Background: this gear tilts a robot's wrist head, and another shaft runs through its middle to turn the tool. Distances are in mm from the wrist centre along the tilt axis.

- Driving gear: module 1, 58 teeth, 74 mm away, at 70 to 79.
- Tilting head: 35 mm bore from 24 to 54.
- Bearing inner ring: 35 mm bore, 66 outside, at 54 to 69. It is clamped between gear and head.
- Ring and head share eight holes on a 45 mm circle, every 45°: six for M4 screws, two for 4.5 mm pins.
- Inner shaft: 12 mm, in a 12 x 28 x 12 bearing at 30 to 42 and a 12 x 28 x 8 at 67 to 75.
- The next gear turns from 80 on, and its 24 mm hub reaches in to 76.
- Torque: 75 N·m at peak. Oil bath. Flanks can't be ground.
- 1,000 a year.

One piece does three jobs: it is gear, centring spigot and bearing housing. That keeps the inner shaft true to the tilt axis. It is turned from 16MnCr5, hobbed and carburised, and the seats are then ground.

The 74 mm centre distance calls for 90 teeth, 9 mm wide. At peak they take 75 / 0.045 = 1,670 N.

The spigot is 34.96 mm, from 30 to 69, and centres both ring and head. A 58 mm shoulder presses on the ring's inner part only. The two bearing bores are 28.01 mm, which leaves a 3.5 mm wall in the spigot. The outer bore runs on to 79 and so clears the neighbour's hub.

Screw heads sit in 4.5 mm deep counterbores, 0.5 mm below the face, because the next gear turns 1 mm away. The two pins alone would take 75 / 0.0225 / 2 = 1,670 N each.

The part in CadQuery (millimetres):

```python
"""J5 gear."""

import math
import cadquery as cq


def polar(radius, angle):
    return radius * math.cos(math.radians(angle)), radius * math.sin(math.radians(angle))


def evenly(count, first=0):
    return [first + 360 * k / count for k in range(count)]


CLEARANCE = {4: 4.5}
LEAD = 0.5
SLIP, TIGHT = 0.04, 0.01  # play of a pilot, grip of a bearing seat
HOUSING_FIT = 28 + TIGHT
MODULE, TEETH, THINNED = 1, 90, 0.025
TIP = MODULE * (TEETH + 2)

GEAR_PLANE = (70, 79)
QUILL_BEARINGS = (30, 67)
ROLLER_RING_BORE = 35
INNER_BOLT_CIRCLE = 45


def involute():
    """One flank from root to tip, as (radius, angle from the tooth's middle)."""
    pressure, pitch = math.radians(20), MODULE * TEETH / 2
    base, top = pitch * math.cos(pressure), TIP / 2
    root = top - 2.25 * MODULE
    thick = MODULE * math.pi / 2 - THINNED

    def half(radius):
        roll = math.acos(base / radius)
        return math.degrees(thick / 2 / pitch + math.tan(pressure) - pressure - math.tan(roll) + roll)

    return [(r, half(r)) for r in (root, (root + top) / 2, top)]


def toothed(workplane):
    """The outline of all the teeth, drawn on the workplane."""
    flank = involute()
    for k, middle in enumerate(evenly(TEETH)):
        up = [polar(r, middle - a) for r, a in flank]
        down = [polar(r, middle + a) for r, a in flank]
        workplane = workplane.lineTo(*up[0]) if k else workplane.moveTo(*up[0])
        workplane = workplane.threePointArc(up[1], up[2]).lineTo(*down[2]).threePointArc(down[1], down[0])
    return workplane.close()


QUILL_END, J5_BOLT_LEVEL = 69, GEAR_PLANE[1] - 4.5
quill, collar = ROLLER_RING_BORE - SLIP, 58
bottom, top = QUILL_BEARINGS[0], GEAR_PLANE[1]
lower_seat, upper_seat, bore = bottom + 12, QUILL_BEARINGS[1], 22

# corners (diameter, z)
outside = [
    (quill - 2 * LEAD, bottom), (quill, bottom + LEAD), (quill, QUILL_END),
    (collar - 0.6, QUILL_END), (collar, QUILL_END + 0.3), (collar, GEAR_PLANE[0]),
    (TIP - 2 * LEAD, GEAR_PLANE[0]), (TIP, GEAR_PLANE[0] + LEAD),
    (TIP, top - LEAD), (TIP - 2 * LEAD, top),
]
inside = [
    (HOUSING_FIT + 2 * LEAD, bottom), (HOUSING_FIT, bottom + LEAD), (HOUSING_FIT, lower_seat),
    (bore + 2 * LEAD, lower_seat), (bore, lower_seat + LEAD),
    (bore, upper_seat - LEAD), (bore + 2 * LEAD, upper_seat),
    (HOUSING_FIT, upper_seat), (HOUSING_FIT, top - LEAD), (HOUSING_FIT + 2 * LEAD, top),
]

blank = (
    cq.Workplane("XZ")
    .polyline([(d / 2, z) for d, z in outside + inside[::-1]])
    .close()
    .revolve(360, (0, 0, 0), (0, 1, 0))
)

tooth_gaps = toothed(
    cq.Workplane("XY", origin=(0, 0, GEAR_PLANE[0])).circle((TIP + 1) / 2)
).extrude(GEAR_PLANE[1] - GEAR_PLANE[0])

result = (
    blank.cut(tooth_gaps)
    .faces(">Z")
    .workplane(origin=(0, 0, top))
    .polarArray(INNER_BOLT_CIRCLE / 2, 0, 360, 8)
    .cboreHole(CLEARANCE[4], 8, top - J5_BOLT_LEVEL)
)
```
